The open end of a wooden pen's cap needs a bright band that protects the wood and holds the cap's threaded liner. Zero is the cap's open end; plus runs into the cap.

- Wood: 14.3 mm outside, starting at 5 mm, with a 12.5 mm counterbore to 14.5 mm.
- Two loose rings, each 1.3 mm thick with a 12.45 mm hole, fill 2.4 to 5 mm and must be trapped.
- The plastic liner is pressed in: 10.88 mm across from 4.2 to 12.7 mm, then a 12.2 mm collar.
- Closed, the barrel enters with a flange 12.8 x 1 mm, then a 10.6 mm step to 4 mm; the barrel's wood, 12.9 mm across, ends at zero; no contact is allowed.
- Stowed on the tail, the cap must land on a flange 12.3 x 1.3 mm, edge rounded 0.6 mm, with 260 N.
- Sweat, ink, knocks; 200 a year.

One turned piece does both jobs: a 14.3 mm flange, 2.4 mm long, flush with the wood, and a 12.4 mm sleeve that runs to 12.7 mm. The sleeve carries the two rings, which the flange traps against the wood, and is glued into the counterbore with 0.05 mm a side.

The bore is 10.8 mm, which grips the liner by 0.08 mm and clears the barrel's step by 0.1 mm a side. The sleeve ends at the liner's collar, so the collar takes the pull when the cap is tightened on the tail.

The mouth is 13.2 mm across and 1.3 mm deep. It misses the 1 mm flange by 0.3 mm but lands on the 1.3 mm one. The rounded edge there leaves a contact only 0.15 mm wide: 260 N on 5.2 mm² is 50 MPa, fine for brass, though the plating may wear.

C360 brass is turned and bored in one chucking, polished and chromed, with its seats masked.

The model, in CadQuery:

```python
"""Centre band."""

import cadquery as cq

EDGE = 0.1  # broken edges
CAP_D = 14.3
FLANGE_L = 2.4
FLANGE_R = 0.3
BAND_L, SLEEVE_D, BAND_BORE, MOUTH_D = 12.7, 12.4, 10.8, 13.2  # the mouth clears the barrel's wood
TRIM_FLANGE_L = 1.3

sleeve = cq.Workplane("XY").circle(SLEEVE_D / 2).extrude(BAND_L)

band = (
    cq.Workplane("XY")
    .circle(CAP_D / 2)
    .extrude(FLANGE_L)
    .faces("<Z")
    .edges()
    .fillet(FLANGE_R)
    .union(sleeve)
    .faces(">Z")
    .edges()
    .chamfer(EDGE)
    .faces("<Z")
    .workplane(origin=(0, 0, 0))
    .cboreHole(BAND_BORE, MOUTH_D, TRIM_FLANGE_L)
)

result = band
```
